One axle of a solar rover carries two wheels and the gear that drives them, at 300 rpm and up to 2.9 mN m; 50,000 are needed a year. Measured from its middle, the wheels' blind bores end at 45 mm each way, are 8 mm deep and 2.1 mm wide, narrowing to 1.99 mm over the last 1.4 mm, and must hold after a push by hand; the bearings have 2.3 mm bores, from 21.7 to 25.5 mm on the left and from 18.5 to 25.5 mm on the right. The gear's hub, 6 mm long with a 2.27 mm bore, sits centred 13.75 mm to the right, is fitted over the right end together with the bearing there, and must always stop at the same place; a wheel may push up with 5 N at 40 mm.

The gear has to pass the wheel's grip and still sit tight further in, so the diameters rise in steps from the right end.

The shank is 2.0 mm and 90 mm long. A 5 N push on a wheel bends it at 5 × 14.5 / 0.785 = 92 MPa, which steel carries easily. Under each wheel, a knurl 2.18 mm across and 2.5 mm long bites into the 2.1 mm bore. It is short so that a hand can seat the wheel. It also slips through the gear and the bearings.

The gear's seat is 2.3 mm, 0.03 mm over its bore, and tapers at its outer end. A shoulder 3.2 mm across and 1 mm long, with its face 10.75 mm from the middle, stops the hub.

Cold heading forms seat and shoulder from wire without cutting, which suits 50,000 a year. C10C heads well, and nickel plating keeps off rust. The ends have 0.3 mm chamfers.

The model, in CadQuery:

```python
"""Drive axle. An axle with a shoulder and a knurled seat for the gear; the seat is drawn plain, at the knurl's full width. The origin is the axle's middle, and z points to the right."""

import cadquery as cq

AXLE_D, AXLE_L, AXLE_CHAMFER = 2.0, 90.0, 0.3
KNURL_D, KNURL_L, KNURL_END, KNURL_RIDGES = 2.18, 2.5, 5.0, 12  # a short straight knurl under each wheel, this far from the axle's end
LEAD_IN = 0.3
PINION_W = 5.5
GEAR_HUB_L = 6.0
GEAR_SEAT_D = 2.3
GEAR_SEAT_L = 5.5
SHOULDER_D, SHOULDER_L = 3.2, 1.0  # on the drive axle; the gear stops on it
MOTOR_Y = -6.0  # the motor's face, from the axle's middle; minus is to the right
SHAFT_L = 10.5
MESH_Y = MOTOR_Y - SHAFT_L + PINION_W / 2


def make_axle():
    """Knurled under both wheels."""
    axle = cq.Workplane("XY").circle(AXLE_D / 2).extrude(AXLE_L / 2, both=True).edges("%CIRCLE").chamfer(AXLE_CHAMFER)
    for side in (-1, 1):
        ridges = (
            cq.Workplane("XY")
            .workplane(offset=side * (AXLE_L / 2 - KNURL_END - KNURL_L / 2))
            .polarArray(AXLE_D / 2, 0, 360, KNURL_RIDGES)
            .polygon(3, KNURL_D - AXLE_D)
            .extrude(KNURL_L / 2, both=True)
        )
        axle = axle.union(ridges)
    return axle


def gear_seat():
    """Half the section of the drive axle's shoulder, and of the seat beside it."""
    shank, seat, shoulder, stop = AXLE_D / 2, GEAR_SEAT_D / 2, SHOULDER_D / 2, -MESH_Y - GEAR_HUB_L / 2
    return [(shank, stop - SHOULDER_L), (shoulder, stop - SHOULDER_L), (shoulder, stop), (seat, stop), (seat, stop + GEAR_SEAT_L - LEAD_IN), (shank, stop + GEAR_SEAT_L)]


seat = gear_seat()
shoulder = (
    cq.Workplane("XZ")
    .polyline([(0, seat[0][1]), *seat, (0, seat[-1][1])])
    .close()
    .revolve(360, (0, 0, 0), (0, 1, 0))
)

result = make_axle().union(shoulder)
```
